An air cylinder moves a bag gripper's fork through this post, pushing with 1.2 kN and pulling with 1.0 kN, once each way per bag. From the piston's axis, a coupler with an M16 stud 32 mm long, held by an 8 mm nut, bears on the post; the fork's cross bar, 50 mm high, has its centre 135 mm lower, its face in the same upright plane as the coupler's seat, and four M8 threads in a 26 mm square about that centre. Twelve are needed a year.

Coupler and cross bar meet the post in one plane, so a straight piece of flat bar does the job. I saw 50 × 20 mm 6061 to 182 mm and drill it, with no milled faces.

The worst bending is at the upper two screw holes: 1,200 × 122 / 2,133 = 69 MPa. That is well below yield, but the fatigue life under a load that repeats with every bag is to be tested. The 20 mm thickness also suits the stud, since post and nut take up 28 of its 32 mm.

The stud's hole is 16.5 mm and has 22 mm of bar above its centre. The four 9 mm holes leave 12 mm from their centres to the sides. The foot ends level with the cross bar's underside, so the post uses the bar's full height as its seat and adds nothing below it.

The model, in CadQuery:

```python
"""Drive post. The cylinder pushes its head, along x."""

import cadquery as cq

BOTH = (-1, 1)
CLEARANCE = {4: 4.5, 5: 5.5, 6: 6.6, 8: 9, 10: 11, 12: 13.5}
BAR_SCREW_Z = 13
SLIDE_Z = 490
TINE_BAR_Z = 355
TINE_BAR_H = 50
COMB_DROP = SLIDE_Z - TINE_BAR_Z
DRIVE_POST_FOOT = -TINE_BAR_H / 2 - COMB_DROP
DRIVE_POST_T, DRIVE_POST_W, DRIVE_POST_TOP, STUD_HOLE = 20, 50, 22, 16.5

DRIVE_POST_SCREWS = [(a * BAR_SCREW_Z, b * BAR_SCREW_Z - COMB_DROP) for a in BOTH for b in BOTH]

post = (
    cq.Workplane("YZ")
    .center(0, (DRIVE_POST_FOOT + DRIVE_POST_TOP) / 2)
    .rect(DRIVE_POST_W, DRIVE_POST_TOP - DRIVE_POST_FOOT)
    .extrude(DRIVE_POST_T / 2, both=True)
)
post = (
    post.copyWorkplane(cq.Workplane("YZ", origin=(DRIVE_POST_T / 2, 0, 0)))
    .hole(STUD_HOLE)
    .pushPoints(DRIVE_POST_SCREWS)
    .hole(CLEARANCE[8])
)

result = post
```
